- It closes the rear opening of a robot's elbow against coolant, to IP67, and comes off for service.
- Datum: the elbow axis, at mid-width of the flat rear face. The face is bounded by tangents round circles: radius 11 at 30 mm aside and 69 up, radius 33 at 21 aside and 34 up, radius 27 at 16 aside and 26 down, on both sides. Top and bottom edges bulge by about 1 mm. The opening leaves a rim 10 mm wide, which may be tapped.
- A foam gasket lies between, to be squeezed to 1 mm and no further.
- The lid carries an electrical socket, an air union and a breather, each with an M12 thread and a nut behind. Socket and union also need room for a plug and a hose.
- A motor's back stands 23 mm inside the face, from 40 mm below the axis to 6 mm above.
- 6,000 a year, painted to match the arm.

A flat plate is enough, since the rear face is flat. I stamp it from 3 mm 5052 aluminium, which stands coolant, and paint it. It follows the face's outline, 108 mm wide and 135 mm high, so no ledge collects chips.

The gasket sets the fastening. Six shoulder screws pass through 4.3 mm holes and seat on the casting, so the gap under the lid is always 1 mm, however hard they are tightened. The longest span between screws is 77 mm. The 3 mm thickness is there to limit bowing over it; the leak test must confirm that.

Three holes of 12.2 mm take the fittings. Socket and union sit 57 mm above the axis, 30 mm apart, where no motor stands behind them and plug and hose have depth. The breather needs no hose, so it can sit 25 mm below the axis, in front of the motor.

The model, in build123d:

```python
"""Elbow lid. The origin is level with the elbow axis, at mid-width, on the lid's inner face; y points down and z outward."""

import math
from collections import namedtuple
from build123d import *

def polar(r, angle, at=(0, 0)):
    return at[0] + r * math.cos(math.radians(angle)), at[1] + r * math.sin(math.radians(angle))


def grid(us, vs):
    return [(u, v) for u in us for v in vs]


def hull(circles, grow=0):
    """The outline round circles (x, y, r) that are listed anticlockwise."""
    circles = [(x, y, r + grow) for x, y, r in circles]
    normals = [math.degrees(math.atan2(b[1] - a[1], b[0] - a[0]) - math.acos((a[2] - b[2]) / math.dist(a[:2], b[:2]))) for a, b in zip(circles, circles[1:] + circles[:1])]
    edges = []
    for k, (x, y, r) in enumerate(circles):
        start, sweep = normals[k - 1], (normals[k] - normals[k - 1]) % 360
        nx, ny, nr = circles[(k + 1) % len(circles)]
        edges += [Edge.make_three_point_arc(*(polar(r, start + sweep * t, (x, y)) for t in (0, 0.5, 1))),
                  Edge.make_line(polar(r, normals[k], (x, y)), polar(nr, normals[k], (nx, ny)))]
    return Face(Wire(edges))


STOCK = 2  # machining stock on a cast face
ELBOW_BACK = -52
ELBOW_FRONT = 81
ELBOW_ROWS = [(ELBOW_BACK - STOCK, (30, 69, 11), (21, 34, 33), (16, -26, 27)), (14, (32, 70, 11), (23, 35, 33), (16, -26, 27)), (ELBOW_FRONT + STOCK, (30, 70, 11), (13, 35, 36), (12, -24, 26))]
ELBOW_CROWN = 1.4  # the draft of the top and bottom faces
ELBOW_FLANGE = 10
ELBOW_LID_SCREWS = [*grid([-33.5, 33.5], [73]), *grid([-48.5, 48.5], [34]), *grid([-31, 31], [-41])]


def elbow_outline(row):
    _, top, shoulder, chin = row
    half = [chin, shoulder, top]
    return [(0, chin[1] - ELBOW_CROWN / 2, chin[2]), *half, (0, top[1] + ELBOW_CROWN, top[2]), *[(-y, z, r) for y, z, r in half[::-1]]]


Sheet = namedtuple("Sheet", "t blank bends", defaults=[()])
K_FACTOR, TENSION = 0.38, 1  # TENSION: half the distance between a slot's end centres; this lid has no slots


def allowance(t):
    return math.pi / 2 * (1 + K_FACTOR) * t


def pierced(outline, holes=(), slots=(), windows=()):
    """A blank with holes (places, diameter), slots along x (places, width) and windows."""
    with BuildSketch(mode=Mode.PRIVATE) as blank:
        add(outline)
        for places, d in holes:
            with Locations(*places):
                Circle(d / 2, mode=Mode.SUBTRACT)
        for places, d in slots:
            with Locations(*places):
                SlotCenterToCenter(2 * TENSION, d, mode=Mode.SUBTRACT)
        for window in windows:
            add(window, mode=Mode.SUBTRACT)
    return blank.face()


LID_SCREW = 4
LID_THICK = 3  # limits bowing between the screws
Lid = namedtuple("Lid", "t outline opening screws")
ELBOW_LID_OUTLINE = [(y, -z, r) for y, z, r in elbow_outline(ELBOW_ROWS[0])[::-1]]
ELBOW_LID = Lid(LID_THICK, hull(ELBOW_LID_OUTLINE), hull(ELBOW_LID_OUTLINE, -ELBOW_FLANGE - 0.5), [(y, -z) for y, z in ELBOW_LID_SCREWS])
TOOL_SOCKET_AT, AIR_UNION_AT, PANEL_THREAD = (15, -57), (-15, -57), 12  # a tool's wires and air come out of the elbow lid
VENT_AT = (0, 25)  # the links' rooms are open to each other, and breathe through a membrane in the elbow lid


def lid_sheet(lid, holes=(), windows=()):
    return Sheet(lid.t, pierced(lid.outline, [(lid.screws, LID_SCREW + 0.3), *holes], windows=windows))


def elbow_lid():
    return lid_sheet(ELBOW_LID, [([TOOL_SOCKET_AT, AIR_UNION_AT, VENT_AT], PANEL_THREAD + 0.2)])


sheet = elbow_lid()

def strip(x0, x1):
    return sheet.blank & Pos((x0 + x1) / 2, 0) * Face.make_rect(x1 - x0, 1000)

t, seat, start = sheet.t, Location(), -500
with BuildPart() as part:
    for x, way in sheet.bends:
        extrude(seat * strip(start, x), amount=t, dir=Plane(seat).z_dir)
        start, zone, centre = x + allowance(t), strip(x, x + allowance(t)).bounding_box(), t / 2 + 1.5 * t * way
        revolve(seat * Pos(x, zone.center().Y, t / 2) * Rot(0, 90, 0) * Face.make_rect(t, zone.size.Y), Axis((x, 0, centre), (0, -way, 0)).located(seat), 90)
        seat = seat * Pos(x, 0, centre) * Rot(0, -90 * way, 0) * Pos(-start, 0, -centre)
    extrude(seat * strip(start, 500), amount=t, dir=Plane(seat).z_dir)

result = part.part
```
